- Passes a return spring's push to a pump plunger, and ends the plunger's stroke.
- All distances run from the plunger's shoulder, toward the barrel.
- Plunger: shank 14.95 mm, shoulder 22 mm in diameter. The cap slides on along the shank.
- Spring: 29 mm inside and 37 outside, its end 4 mm from the shoulder. It pushes with 260 N at rest and 420 N at full stroke.
- Barrel: 27 mm outside, its mouth opened to 21 for a wiper. At full stroke it is 8 mm from the shoulder, and the cap must meet it there.
- Worst case: 11 kN squeezed between shoulder and barrel when a user stands on the pedal.
- Open to workshop air and dirt; 1,500 a year.

A stepped ring does both jobs: a flange for the spring and a thicker middle for the stop.

- **Flange:** 38 mm across and 4 mm thick, so the 37 mm spring sits wholly on it.
- **Middle:** 28 mm across, which centres the spring's 29 mm inside. It is 8 mm long in all and so meets the barrel at the end of the stroke.
- **Bore:** 15.5 mm, loose on the shank, as the shoulder takes the load.
- **Stop face:** the end is chamfered to 26 mm. It meets the barrel between 21 and 26 mm, an area of 185 mm², so 11 kN gives 60 MPa.

That is low enough for free-cutting steel, which turns and drills quickly from bright bar. Zinc plating protects it, since it works outside the oil.

The part in CadQuery (millimetres):

```python
"""Spring cap."""

import cadquery as cq

PLUNGER_D = 15
CAP_D, CAP_T, CAP_L = 38, 4, 8


def turned(*outline):
    """Revolved about z from (diameter, z) corners."""
    return (
        cq.Workplane("XZ")
        .polyline([(d / 2, z) for d, z in outline])
        .close()
        .revolve(360, (0, 0), (0, 1))
    )


result = turned((PLUNGER_D + 0.5, 0), (CAP_D - 1, 0), (CAP_D, 0.5), (CAP_D, CAP_T), (28, CAP_T), (28, CAP_L - 1), (26, CAP_L), (PLUNGER_D + 0.5, CAP_L))
```
